- The axle of a robot's knee. It turns with the shank, between two thigh plates.
- Datum: the shank's middle; y points outward, in mm.
- Shank: a 30 bore from y = −25 to 25.
- Against each side of the shank sits a needle bearing's inner ring, 30 × 35 × 13. Both must be clamped to the shank.
- Outer thigh plate: from y = 26 to 38 at the knee. It must be held sideways with a few tenths of play. A thrust washer 35.1 × 50 × 0.95 lies on each side of it.
- The inner thigh plate floats. A cap on that side closes the clamping.
- Worst load: 14.7 kN across the shaft at y = −9, from the knee's link and a running step.
- It goes in from outside, and keeps its mass low.
- Eight needed each year. Used outdoors in dry weather.

The inner bearing, at y = −32, takes most of the load: 14.7 × (32 + 9) / 64 = 9.4 kN. It acts 7 mm outside the shank, so the bending moment is 66 N·m.

A 22 mm bore leaves a 4 mm wall and saves about 200 g. The stress is still only 66,000 / 1,884 = 35 MPa. The bore stops 12 mm short of the inner end, and that solid end has an M6 thread for the cap's screw.

The journal is 29.99 mm across and ends at y = −37.5, half a millimetre inside the ring's face, so the cap presses on the ring and not on the shaft. At y = 38 a step of 34.9 mm presses on the outer ring and centres the thrust washer. The 50 mm head starts at y = 39.2, which leaves the washer 0.25 mm.

It is turned from pre-hardened 42CrMo4 bar, so no heat treatment follows to distort the journal. The bore and thread are cut on the lathe too.

The model, in OpenSCAD:

```openscad
/* Knee shaft. Its head and the cap clamp both inner rings against the shank; the head holds the outer thigh plate between two thrust washers.

Drawn along z, which is the brief's y: 0 is the shank's middle, and z points outward. */

$fn = 96;

LEAD = 0.5;  // lead-in chamfer
END_CHAMFER = 1;

SMALL_STACK = 14;
SMALL_FACES = [10, 8];
SMALL_END = 4 + SMALL_FACES[0] + SMALL_FACES[1];
SMALL_LENGTH = SMALL_END + SMALL_STACK + 14;

PLATE_IN = 26;
KNEE_NEEDLES = [35, 42, 12];
KNEE_RING = [30, 35, 13];
KNEE_WASHER = [35.1, 50, 0.95];  // one on each side of the outer thigh plate; the inner plate floats on its needles
KNEE_END_PLAY = 0.25;
SHANK_HALF = SMALL_LENGTH / 2;

KNEE_SPAN = SHANK_HALF + KNEE_RING[2];  // to the outer face of each inner ring
KNEE_HEAD = PLATE_IN + KNEE_NEEDLES[2] + KNEE_WASHER[2] + KNEE_END_PLAY;  // to the underside of the shaft's head

d = KNEE_RING[0] - 0.01;
step = KNEE_RING[1] - 0.1;
head = KNEE_WASHER[1];
end = 0.5 - KNEE_SPAN;
top = KNEE_HEAD + 2;
screw_d = 6;
bore_d = 22;

module shaft() {
    rotate_extrude()
        polygon([
            [screw_d / 2, end],
            [d / 2 - END_CHAMFER, end],
            [d / 2, end + END_CHAMFER],
            [d / 2, KNEE_SPAN],
            [step / 2, KNEE_SPAN],
            [step / 2, KNEE_HEAD],
            [head / 2, KNEE_HEAD],
            [head / 2, top - LEAD],
            [head / 2 - LEAD, top],
            [bore_d / 2 + LEAD, top],
            [bore_d / 2, top - LEAD],
            [bore_d / 2, end + 12],
            [screw_d / 2, end + 12]
        ]);
}

shaft();
```
